We need the piece that holds a fingertip to the back strip of a pneumatic therapy glove. It serves the index, middle and ring fingers, so 180,000 a year.

Measure from a plane 4 mm beyond the fingertip. The finger is 16.6 mm thick at the tip and 17.6 mm from the end joint inward. The end joint lies at 24 mm and bends 60 degrees toward the palm; the middle joint lies at 49 mm and must stay free. The back strip is 2 mm cloth, 19.4 mm wide, with a half-round end. Its inner face is 11 mm above the finger's axis, and 2.5 mm of stay and foam fills the space under it.

The actuator pushes toward the fingertip with up to 18.6 N, 12 mm above the strip's inner face. Your piece passes that push into the finger. It is worn on bare, sweating skin for half an hour at a time.

The push has to reach the finger without a hard shell, so the cap must be tight and still bend. I use 2 mm jersey-faced neoprene, cut flat and shaped over a last. The inside is 17 mm wide, so a 17.6 mm finger stretches it and friction helps to hold it. Its hold on sweating skin is to be tested. It is 43 mm long, which leaves the middle joint free, and its open back edge matches the strip's 19.4 mm.

Bending is the difficulty. The cloth on the palm side runs about 9.5 mm from the joint's axis, so 60 degrees shortens it by 10 mm, and it would bunch in the crease. I cut a half-round window there, from 23 to 31 mm behind the tip. It takes up 8 mm of the 10: at about 48 degrees its edges meet, and the last 2 mm still bunches. So the window must grow by 2 mm toward the tip, to run from 21 to 31 mm; its edges then meet in the middle only at 60 degrees. The 12 mm of cloth left behind it forms a loop round the second bone, which keeps the cap from cocking too far under the high push. The loop's two corners are cut back by 2 mm to leave room for the seam.

CAD program (CadQuery, mm):

```python
"""Finger cap. z = 0 is the plane 4 mm beyond the fingertip; the finger runs toward -z with its axis at y = -3, and the palm faces -y."""

import cadquery as cq

CLOTH = 2  # jersey-faced neoprene
BACK = 8  # from the origin to the inside of the back strip, which is 11 from the finger's axis
CAP_HALF, CAP_DEEP, CAP_MID = 10.5, 15.5, 2  # the cap's oval section, and where it is widest
CAP_LONG = {"finger": 43, "little": 40}
LOOP, WINDOW_HIGH, WINDOW_HALF = 12, 8, 6.8
WINDOW_RIM = [(-17, 0, 0), (-7.5, 0, 1), (-9.1, 4, 8), (-14, 8.3, 0), (-17, 8.3, 0)]  # the window's cut edge from the side: y, height, corner radius
LOOP_NOTCH = 2  # the loop's corners are cut back for the seam


def rounded(corners):
    """A bar across the cap, its section through (y, z, corner radius)."""
    bar = (
        cq.Workplane("YZ", origin=(-CAP_HALF, 0, 0))
        .polyline([c[:2] for c in corners])
        .close()
        .extrude(2 * CAP_HALF)
    )
    for y, z, r in corners:
        if r:
            bar = bar.edges(cq.selectors.NearestToPointSelector((0, y, z))).fillet(r)
    return bar


def thimble(inset, long):
    """The oval finger stall, its tip at the origin."""
    half, deep = CAP_HALF - inset, CAP_DEEP - inset
    section = cq.Workplane("XY", origin=(0, CAP_MID, -CAP_HALF))
    tip = (
        section.moveTo(0, -deep)
        .ellipseArc(half, deep, -90, 90)
        .close()
        .revolve(180, (0, 0, 0), (0, -1, 0), combine=False)
    )
    stall = cq.Workplane("XY", origin=(0, CAP_MID, -CAP_HALF)).ellipse(half, deep).extrude(CAP_HALF - long)
    return stall.union(tip)


def window_outline(long):
    return (
        cq.Workplane("XZ")
        .moveTo(WINDOW_HALF, LOOP - long)
        .ellipseArc(WINDOW_HALF, WINDOW_HIGH, 0, 180)
        .close()
    )


long = CAP_LONG["finger"]

back = cq.Workplane("XZ", origin=(0, BACK, 0)).rect(4 * CAP_HALF, 3 * long).extrude(-CAP_DEEP)
notches = (
    cq.Workplane("XZ")
    .pushPoints([(side * CAP_HALF, -long) for side in (-1, 1)])
    .rect(2 * (CAP_HALF - WINDOW_HALF), 2 * LOOP_NOTCH)
    .extrude(CAP_DEEP, both=True)
)

result = (
    thimble(0, long)
    .cut(thimble(CLOTH, long + 1))
    .cut(back)
    .cut(rounded([(y, LOOP - long + z, r) for y, z, r in WINDOW_RIM]))
    .cut(window_outline(long).extrude(CAP_DEEP, both=True))
    .cut(notches)
)
```
